- Job: carries a track's idler wheel and slides to tension the belt.
- Distances run back from the idler's axle along the rod's line, with the idler fully back.
- The idler's mount has an 11.97 mm socket, open at 42 mm and full size down to 22 mm. It is pressed on.
- A fixed guide has a 12.1 mm bore from 52 to 118 mm.
- An M6 jack screw meets the rod's rear end at 116 mm and pushes it out by up to 22 mm.
- An M6 set screw enters the guide at 66 mm, parallel to the axle. It must keep the idler upright at every position.
- Belt pull: 470 N along the rod and 220 N across it, at the axle. Both double when reversing hard.
- Mud and water; 80 a year.

The worst bending comes with the idler fully out, when its axle stands 52 + 22 = 74 mm from the guide's mouth. 440 N x 74 mm on a 12 mm section gives about 195 MPa. I use ground 420 bar, hardened to a yield of 600 MPa, which also resists water.

The rod is 93 mm long, from 23 to 116 mm. That puts 19 mm in the socket, and leaves 42 mm in the guide at full travel. The 12 mm ground diameter stays as bought: it is 0.03 mm tight in the socket and slides in the guide.

A flat 1 mm deep gives the set screw a face that stops the rod from turning. Over the travel the screw meets the rod between 63 and 91 mm, so the flat runs from 59 to 99 mm. The ends are turned with 0.5 mm chamfers to start the press, and the flat is milled afterwards.

The part in CadQuery (millimetres):

```python
"""Tension rod. It stands on its front end: z = 0 lies 23 mm behind the idler's axle, and z runs back from there. x is parallel to the axle."""

import cadquery as cq

LEAD_IN = 0.5
TENSION_ROD_D = 12
TENSION_ROD_Y = (-116, -23)

rod = (
    cq.Workplane("XY")
    .circle(TENSION_ROD_D / 2)
    .extrude(TENSION_ROD_Y[1] - TENSION_ROD_Y[0])
    .faces("<Z or >Z")
    .edges()
    .chamfer(LEAD_IN)
)

# the set screw on this flat keeps the idler upright
flat = cq.Workplane("XY", origin=(TENSION_ROD_D / 2 - 1, 0, 36)).box(
    TENSION_ROD_D, TENSION_ROD_D, 76 - 36, centered=(False, True, False)
)

result = rod.cut(flat)
```
